The robot's elbow housing hangs in a fork of the upper arm. A reducer carries one side; you design the pivot for the other. The datum is the seat on the fork's outside, and depths run inward. There is a bore of 54 mm through to 11 mm, with a step at its mouth for an O-ring of 1.5 mm cord, six M4 threads on a 69 mm circle, and a recess 81 mm across round it all. In the housing, a lip seal for a 50 mm shaft lies from 14 to 22 mm and a 50 x 65 x 7 ball bearing from 22 to 29 mm. The pivot goes in last, from outside, with the housing already held by its reducer. A cable harness about 10 mm thick passes through the joint with its plugs, so leave it all the room you can. The joint turns 235 degrees at up to 375 deg/s. I estimate 1.7 kN on the bearing in the hardest swing. Expect dust and hose water.

Bearing, seal and cables share one axis, so this is a flanged hollow stub. It is turned from 420 stainless, with the journal induction-hardened and ground because the seal's lip runs on it.

The journal is 49.98 mm, a slip fit in the bearing. With a 44 mm bore its wall is 3 mm, and that is ample: 1.7 kN × 14.5 mm over a section modulus of 4.9 cm³ gives 5 MPa at the step.

The reducer already fixes where the housing's axis lies, so the fork must not fix it again. The part in the fork's bore is 53.8 mm, 0.2 mm loose. The stub centres itself in the bearing, and then six screws clamp its 80 x 4 mm flange, which also squeezes the O-ring.

The last 2 mm taper by 1 mm on the radius, to lead the stub through the seal's lip. The bore has a 1.5 mm chamfer at the flange and 1 mm at the inner end, for the cables.

The part in FreeCAD (millimetres):

```python
"""J3 stub."""

import math
import FreeCAD as App
import Part
from FreeCAD import Vector

FLOOR = Vector(0, 0, 0)  # the stub's origin: middle of the flange's outer face, 4 mm outside the seat on the fork
ELBOW_GAP = [(0, 66), (70, 66), (104, 49.5), (124, 30.5), (146, 3)]  # radius from J3, half width
ELBOW_HALF = 63


def between(a, b, share):
    return tuple(p + (q - p) * share for p, q in zip(a, b))


def polar(radius, angle):
    return radius * math.cos(math.radians(angle)), radius * math.sin(math.radians(angle))


def bolt_circle(d, count):
    """Evenly spaced points, half a step off the x axis."""
    return [polar(d / 2, 180 / count + k * 360 / count) for k in range(count)]


J3_STUB = dict(bearing=(50, 65, 7), seal=(50, 65, 8), face=ELBOW_HALF, inner=ELBOW_GAP[0][1], seat=77, flange=80, thick=4, bore=44, bolts=(69, 6, 4))
STUB_LEAD = (1, 2)  # drop and length of the lead-in that takes the seal's lip onto the hardened, ground journal
STUB_STEP, STUB_PLAY = 4, 0.2  # pilot over journal; its play lets the stub centre itself in the bearing before it is bolted
SLIP = 0.02
LEAD = 0.5
CLEAR = {2.5: 2.9, 3: 3.4, 4: 4.5, 5: 5.5, 6: 6.6}


def stub_journal(stub):
    """Diameter, start and end of the journal."""
    seat = stub["thick"] + stub["seat"]
    return stub["bearing"][0] - SLIP, seat - stub["inner"], seat - stub["face"] + stub["seal"][2] + stub["bearing"][2]


def stub_profile(stub):
    """z runs from the flange's outer face toward the bearing."""
    d, step, end = stub_journal(stub)
    pilot = (stub["bearing"][0] + STUB_STEP - STUB_PLAY) / 2
    drop, lead = STUB_LEAD
    bore, flange, thick = stub["bore"] / 2, stub["flange"] / 2, stub["thick"]
    return [(bore, 0, 1.5), (flange, 0, LEAD), (flange, thick, 0.3), (pilot, thick, 0), (pilot, step, LEAD),
            (d / 2, step, 0), (d / 2, end - lead, 0), (d / 2 - drop, end, 0), (bore, end, 1)]


def screw_holes(bolts, depth):
    d, count, size = bolts
    return [Part.makeCylinder(CLEAR[size] / 2, depth + 0.5, Vector(x, y, 0)) for x, y in bolt_circle(d, count)]


def turned(profile):
    """A (radius, height) profile revolved about the z axis."""
    points = [Vector(r, 0, z) for r, z in profile]
    face = Part.Face(Part.makePolygon(points + points[:1]))
    return face.revolve(FLOOR, Vector(0, 0, 1), 360)


def chamfered(profile):
    """A (radius, z, chamfer) profile as plain corners."""
    out = []
    for before, (r, z, chamfer), after in zip(profile[-1:] + profile, profile, profile[1:] + profile[:1]):
        if chamfer:
            out += [between((r, z), other[:2], chamfer / math.dist((r, z), other[:2])) for other in (before, after)]
        else:
            out.append((r, z))
    return out


profile = stub_profile(J3_STUB)
cuts = screw_holes(J3_STUB["bolts"], J3_STUB["thick"])

part = turned(chamfered(profile)).cut(cuts)

result = part
Part.show(result)
```
